The outer grip on the blade side of a folding multi-tool. Datum: front pivot, x to the tail, y to the spine.

- Lies on a flat liner. Two 5.95 mm barrels enter it at (0, 0) and (85.5, 3), under screw heads of 8 mm.
- A washer at the front pivot, 12 mm across and 1.6 mm thick, must lie flush.
- A glued grip pad is centred at (15, -0.6): a trapezoid 15.4 mm long on the belly side and 9 on the other, 10.2 high and 1.2 thick, with corners of 2 mm radius. A gate mark up to 0.5 mm high stands on the middle of its back.
- The thumb must reach a lock leaf whose edge lies at y = -9.5 from x = 4.6 to 26, and the blade's slot below y = -7.4 at x = 36 to 51.
- A fingernail must reach the tail tools at the spine, x = 60 to 72.
- At most 120 x 32 x 5 mm; light, and proof against sweat.
- 60,000 a year, from a mould without side cores.

Sixty thousand a year pays for a die, so the scale is die-cast in A380 aluminium and painted. It is 4 mm thick with 2° of draft, and every recess opens to the front or the back.

A pocket 1.4 mm deep cores out the back and leaves 1.7 mm under the sunk front panel. It starts at x = 26, behind the pad, so the two pockets don't meet. The pad's pocket is 1.4 mm deep with 0.3 mm of room round its mouth. A well in its floor, 3 mm across and 0.6 deep, takes the gate mark and still leaves 1.1 mm of wall.

The washer's counterbore is 1.6 mm deep and tapers from 12.8 to 12.2 mm. The finger groove runs at y = -7.2, which bares 2.3 mm of the lock leaf. Notches in belly and spine open the way to the blade's slot and the tail tools. Bevels of 33° soften the rim.

The part in FreeCAD (millimetres):

```python
"""Near scale."""

from math import radians, sin, tan

import FreeCAD as App
import Part
from FreeCAD import Vector

SCALE_T = 4
FRONT, TAIL = (0, 0), (85.5, 3)
CLEAR_D = 6.2
COLLAR_D = 12
COLLAR_T = 1.6
NOSE = [(3, -14.6, 1.2), (-2.6, -13.3, 1.5), (-5.9, -5, 10), (-12, 0.2, 4), (-12.9, 4.7, 3), (-6.7, 12.3, 2.5)]
BACK = [(28, 13.7, 600), (58.3, 12.3, 2), (60.6, 9.1, 3), (71.6, 8.7, 2), (73.4, 11, 2), (88, 8.6, 8), (101.4, -4, 2), (100.6, -6.4, 1.5),
        (52.9, -12.2, 2), (51, -7.4, 2), (35.9, -7.4, 2), (34.8, -11.8, 5), (29.5, -16.6, 1.2)]
NEAR_OUTLINE = [(5.9, -7.2, 2), *NOSE, *BACK, (24.9, -7.2, 3)]
DRAFT, STEP, STEP_SLOPE = 2, 0.9, 30
BAND, BAND_SLOPE = [(-3, -9), (-10.4, 1.9, 3), (-3.9, 10, 3), (40, 9.7, 400), (97, 5.9)], 33
PANEL = [(23.9, 7.6, 4.5), (46, 7.1, 200), (77.3, 4.6, 3), (84, -3.9, 3), (106, -3.3), (106, -20), (33.2, -20)]
BELLY_FACET, BELLY_SLOPE = [(104, -3.9), (48, -7.5)], 17
GUARD_FACET, GUARD_SLOPE = [(38, -7.4), (26, -7.4)], 8
BAY = [(8.2, 6.8, 1.5), (20.9, 6.4, 1.5), (26.6, -10), (4.8, -10)]
CORE_DEPTH = 1.4
CORE_NEAR_X = 26
CORE_END = 79
CORE_Y = -5.6
PAD_AT, PAD = (15, -0.6), [(-7.7, -5.1, 2), (7.7, -5.1, 2), (4.5, 5.1, 2), (-4.5, 5.1, 2)]
PAD_POCKET = 1.4
WELL_D, WELL_DEPTH = 3, 0.6  # in the pocket's floor, for the gate vestige on the pad's back


def path(corners, close=False):
    """Straight lines through corners, each rounded by its own radius."""
    points = [Vector(c[0], c[1], 0) for c in corners]
    rounded = []
    for i, (corner, here) in enumerate(zip(corners, points)):
        if len(corner) < 3:
            rounded.append([here])
            continue
        r = corner[2]
        before = (points[i - 1] - here).normalize()
        after = (points[(i + 1) % len(points)] - here).normalize()
        half = before.getAngle(after) / 2
        middle = (before + after).normalize()
        reach = r / tan(half)
        rounded.append([here + before * reach, here + middle * (r / sin(half) - r), here + after * reach])

    last = rounded[0][-1]
    edges = []
    for start, *arc in rounded[1:] + (rounded[:1] if close else []):
        edges.append(Part.LineSegment(last, start).toShape())
        last = start
        if arc:
            edges.append(Part.Arc(start, arc[0], arc[1]).toShape())
            last = arc[1]
    return Part.Wire(edges)


def drafted(rim, start, end, angle=DRAFT):
    """A prism that narrows from height start to height end."""
    narrow = rim.makeOffset2D(-abs(end - start) * tan(radians(angle)), join=2)
    sections = [rim.translated(Vector(0, 0, start)), narrow.translated(Vector(0, 0, end))]
    return Part.makeLoft(sections, True, True)


def cone(at, d, top, depth, angle):
    """A round recess, d wide at height top, that narrows downwards."""
    low = d / 2 - depth * tan(radians(angle))
    return Part.makeCone(low, d / 2, depth, Vector(at[0], at[1], top - depth))


def bevel(corners, z, angle, left, right=1):
    """What lies over a face that rises from z to the left of the line through corners."""
    (x0, y0), (x1, y1) = corners[0][:2], corners[1][:2]
    slope = tan(radians(angle))
    low, high = -right * slope, left * slope
    section = [(-right, low), (left, high), (left, high + 3), (-right, high + 3)]
    origin = Vector(x0, y0, z)
    across = Vector(y0 - y1, x1 - x0, 0).normalize()
    points = [origin + across * u + Vector(0, 0, v) for u, v in section]
    profile = Part.makePolygon(points + points[:1])
    return path(corners).makePipeShell([profile], True, False)


def core_pocket(start):
    """Cores out the back of a scale."""
    corners = [(start, CORE_Y, 1.2), (CORE_END, CORE_Y, 1.2), (CORE_END, 6, 1.2), (start, 8.5, 1.2)]
    pocket = drafted(path(corners, close=True), 0, CORE_DEPTH, 6)
    return pocket.makeFillet(0.5, [e for e in pocket.Edges if e.BoundBox.ZMin > CORE_DEPTH - 0.01])


def scale_body(outline, core_x):
    floor = SCALE_T - STEP
    body = drafted(path(outline, close=True), 0, SCALE_T)
    body = body.cut(bevel(BAND[::-1], SCALE_T, BAND_SLOPE, 0.3, 5))
    for recess in (PANEL, BAY):
        body = body.cut(drafted(path(recess, close=True), SCALE_T, floor, STEP_SLOPE))
    panel = drafted(path(PANEL, close=True).makeOffset2D(-STEP * tan(radians(STEP_SLOPE))), floor, 0)
    for facet, slope in ((BELLY_FACET, BELLY_SLOPE), (GUARD_FACET, GUARD_SLOPE)):
        body = body.cut(bevel(facet[::-1], floor, slope, 0.3, 10).common(panel))
    body = body.cut(core_pocket(core_x))
    body = body.cut(cone(FRONT, COLLAR_D + 0.8, SCALE_T, COLLAR_T, 10))
    for at in (FRONT, TAIL):
        body = body.cut(cone(at, CLEAR_D + 2 * SCALE_T * tan(radians(DRAFT)), SCALE_T, SCALE_T, DRAFT))
    return body


floor = SCALE_T - STEP
pad_pocket = drafted(path(PAD, close=True).makeOffset2D(0.3), floor, floor - PAD_POCKET, 6)
result = (
    scale_body(NEAR_OUTLINE, CORE_NEAR_X)
    .cut(pad_pocket.translated(Vector(*PAD_AT, 0)))
    .cut(cone(PAD_AT, WELL_D, floor - PAD_POCKET, WELL_DEPTH, 15))
    .removeSplitter()
)
Part.show(result)
```
